This part joins an electric motor to an oil pump on one axis in a dry hull. Distances run from the motor's face toward the pump.
- Motor: 0.585 kg, boss 19.95 mm x 2 mm, four M3 threads at 13 mm radius, 6 mm shaft 21 mm long. Up to 0.6 N m, and about 25 W of heat that must leave through the pump's mount.
- Pump: 46 mm square flange with a 33.94 mm pilot 3 mm high; four M4 screws at (±19, ±19). Its body, 30 mm in diameter, stands 37 mm out of the flange toward the motor, then 15 mm of 6 mm shaft.
- Coupling between the shafts: 18 mm x 28 mm, from 9 to 37 mm. Its M3 set screw at 16 mm is tightened last.
- Valves beside the pump flange leave 24 mm each side of the axis.
- 20 a year.

Adding up what lies between the two faces sets the length: 37 mm of pump body, 15 and 21 mm of shaft and a 3 mm gap make 76 mm.

The body is a tube, 44 mm outside and 34 mm inside. Its bore fits the pump's pilot, and a 20 mm hole in the 6 mm end wall fits the motor's boss, so turning alone lines up the shafts. The tube is also the heat's way out. In 6061, 25 W through 613 mm² over 64 mm costs about 16 K.

The motor's screws go in from inside the bore on the bench. At the pump end the flange is turned to 62 mm and then milled to a 46 mm square: round, it would hit the valves, and the square clears them by 1 mm. The M4 heads just pass the tube, by 1.4 mm.

One 9 mm window at 16 mm lets a key reach the last set screw.

The model, in build123d:

```python
"""Lantern. Centres the motor on the pump, round their coupling, and leads its heat to the pump's mount."""

import math
from build123d import *

CLEAR = {3: 3.4, 4: 4.5, 5: 5.5, 6: 6.6, 10: 11}


def ring_of(radius, count, start=0.0, centre=(0, 0)):
    """Evenly spaced places on a circle."""
    turns = [math.radians(start + 360 * k / count) for k in range(count)]
    return [(centre[0] + radius * math.cos(t), centre[1] + radius * math.sin(t)) for t in turns]


def paired(*spots):
    """Each place, and its twin on the other side."""
    return [(side * x, y) for x, y in spots for side in (1, -1)]


PUMP_SCREWS = paired((19, 19), (19, -19))
PUMP_FLANGE = 46
LANTERN_L, LANTERN_D, LANTERN_BORE, LANTERN_END, LANTERN_FLANGE, LANTERN_WINDOW, WINDOW_D = 76, 44, 34, 6, 6, 16, 9
BLDC_SCREWS = ring_of(13, 4, 45)


def corners(points):
    """A closed outline as (point, radius of the arc that leads to it; 0 for a line, positive if it turns left).
    A point is (u, v), (u, v, "c", chamfer), (u, v, "r", fillet) or (u, v, "arc", radius)."""
    path = []
    for before, here, after in zip(points[-1:] + points[:-1], points, points[1:] + points[:1]):
        p, kind, size = Vector(*here[:2]), *(here[2:] or (None, 0))
        if kind in ("c", "r"):
            a, b = (Vector(*before[:2]) - p).normalized(), (Vector(*after[:2]) - p).normalized()
            back = size if kind == "c" else size / math.tan(math.acos(a.dot(b)) / 2)
            path += [(p + a * back, 0), (p + b * back, 0 if kind == "c" else math.copysign(size, -a.cross(b).Z))]
        else:
            path.append((p, size))
    return [((p.X, p.Y), radius) for (p, radius), (last, _) in zip(path, path[-1:] + path[:-1]) if (p - last).length > 1e-6]


def outline(points, plane=Plane.XY):
    """The sketch inside such an outline."""
    path = corners(points)
    with BuildSketch(plane) as sketch:
        with BuildLine():
            for (start, _), (end, radius) in zip(path[-1:] + path[:-1], path):
                RadiusArc(start, end, -radius) if radius else Line(start, end)
        make_face()
    return sketch.sketch


def half_section(points):
    """The sketch of a round piece, from (radius, z) points."""
    return outline(points, Plane.XZ)


def post(spots, d, start, end, mode=Mode.ADD):
    """Cylinders along Z."""
    with Locations(*[(x, y, (start + end) / 2) for x, y in spots]):
        Cylinder(d / 2, abs(end - start), mode=mode)


def bore(spots, d, start, end):
    post(spots, d, start, end, Mode.SUBTRACT)


def block(x, y, z, mode=Mode.ADD):
    """A box between the two values given for each axis."""
    with Locations((sum(x) / 2, sum(y) / 2, sum(z) / 2)):
        Box(abs(x[1] - x[0]), abs(y[1] - y[0]), abs(z[1] - z[0]), mode=mode)


def radial(angle, z, radius=0):
    """A frame whose Z points out from the axis at that angle, and whose X points to the part's -Z, toward the motor."""
    return Rot(0, 0, angle) * Pos(radius, 0, z) * Rot(0, 90, 0)


ORIGIN = [(0, 0)]
LANTERN_SECTION = [(10, 0, "c", 0.5), (LANTERN_D / 2, 0, "c", 0.5), (LANTERN_D / 2, LANTERN_L - LANTERN_FLANGE), (31, LANTERN_L - LANTERN_FLANGE), (31, LANTERN_L),
                   (LANTERN_BORE / 2, LANTERN_L, "c", 0.5), (LANTERN_BORE / 2, LANTERN_END), (10, LANTERN_END)]

with BuildPart() as lantern:
    revolve(half_section(LANTERN_SECTION), Axis.Z)
    block((-PUMP_FLANGE / 2, PUMP_FLANGE / 2), (-PUMP_FLANGE / 2, PUMP_FLANGE / 2), (0, LANTERN_L), Mode.INTERSECT)
    bore(BLDC_SCREWS, CLEAR[3], 0, LANTERN_END)
    bore(PUMP_SCREWS, CLEAR[4], LANTERN_L - LANTERN_FLANGE, LANTERN_L)
    with Locations(radial(90, LANTERN_WINDOW)):
        bore(ORIGIN, WINDOW_D, 0, LANTERN_D)  # lets a key through to the coupling

result = lantern.part
```
